Two of these run side by side across a sowing drone and carry its seven seed hoppers. Each lies in two clamps of 40 mm bore, 185 mm either side of the machine's centre. The hoppers are centred at 0, ±375, ±625 and ±875 mm, and each hangs from rings 44 mm wide, 38 mm to either side of its own centre. The rings have a 40.3 mm bore and are pushed on from the ends.

Full hoppers put 21 N of seed on each beam at each station, and this may lower the outermost hopper by 5 mm at most. In a hard landing each station presses down with 183 N. The machine must fit a truck bed 2.2 m wide. It works in spray and mud. 40 a year, and keep it light.

Clamps and rings call for a round 40 mm beam with nothing standing out, so I use plain drawn tube, sawn to length and anodised. No holes are needed, and none weaken it.

The wall decides strength and sag. With 1.2 mm the section modulus is 1,380 mm³. In the hard landing the three outer stations bend the beam over its clamp with 183 N × (190 + 440 + 690) mm = 242 N m, or 175 MPa. 6061-T6 yields at about 240 or more, so it holds, without much to spare. The weight of the seed lowers the outermost hopper by about 3.7 mm, half of it from bending between the clamps.

The last ring ends 935 mm from the centre. At 1,920 mm overall the beam runs 25 mm past it on each side, and stays well inside the truck bed.

The part in CadQuery (millimetres):

```python
"""Beam."""

import cadquery as cq

BEAM_D = 40
BEAM_WALL = 1.2
BEAM_L = 1920

result = (
    cq.Workplane("YZ")
    .circle(BEAM_D / 2)
    .circle(BEAM_D / 2 - BEAM_WALL)
    .extrude(BEAM_L / 2, both=True)
)
```
